Each arm lock on a washing drone presses an aluminium cam of 5.5 mm radius with 1,200 N against a catch of soft 6061 aluminium, and this part keeps the catch from being dented over years of daily use in the wet. Measured from the axis of the 4 mm bolt that passes through, the catch's face is 14 mm wide, ends 2.3 mm above and reaches 6.1 mm below to a floor with a 2.1 mm corner radius; the bolt swings out upward through a 4.6 mm slot, and 1.5 mm is free between catch and cam. The part is glued to the catch, since nothing else holds it once the bolt has swung out. The yearly need is 600.

Beside the slot, 9.4 mm of width is left to carry the cam: 1,200 N / 9.4 mm = 128 N/mm. On a 5.5 mm radius that makes a contact pressure of roughly 540 MPa between two aluminium parts, more than 6061 bears without a dent. A hard face is needed there.

I use stainless spring steel 301, 1.5 mm thick, which fills the space given and does not rust. A flat blank cut by laser is all it takes, with no bending and no later heat treatment.

The blank is 14 x 6.3 mm. Its lower edge stops 4 mm below the bolt's axis, just where the catch's corner radius begins, so it lies flat and does not ride up on the curve. The slot is 4.6 mm wide, round at its closed end and open at the top, and lets the bolt swing out with the catch's own slot.

The model, in CadQuery:

```python
"""Strike plate, drawn flat: x points up, and the bolt's axis runs along z at x = 21.7, y = 0."""

import cadquery as cq

PAD_Z = 7
DRAW_Y = 21.7
CATCH_Y = 24
CATCH_FLOOR = 15.6
CATCH_SLOT = 4.6
STRIKE_T = 1.5
CATCH_ROOT = 2.1  # the catch carries the whole draw, so its root is round


def catch_slot(plane, amount):
    start, end = DRAW_Y - CATCH_SLOT / 2, 32
    return (
        cq.Workplane(plane)
        .moveTo((start + end) / 2, 0)
        .slot2D(end - start, CATCH_SLOT)
        .extrude(amount)
    )


# Hard steel on the catch, for the cam to bear on
bottom = CATCH_FLOOR + CATCH_ROOT
part = (
    cq.Workplane("XY")
    .moveTo((bottom + CATCH_Y) / 2, 0)
    .rect(CATCH_Y - bottom, 2 * PAD_Z)
    .extrude(STRIKE_T)
    .edges("|Z")
    .fillet(0.5)
    .cut(catch_slot("XY", STRIKE_T))
)

result = part
```
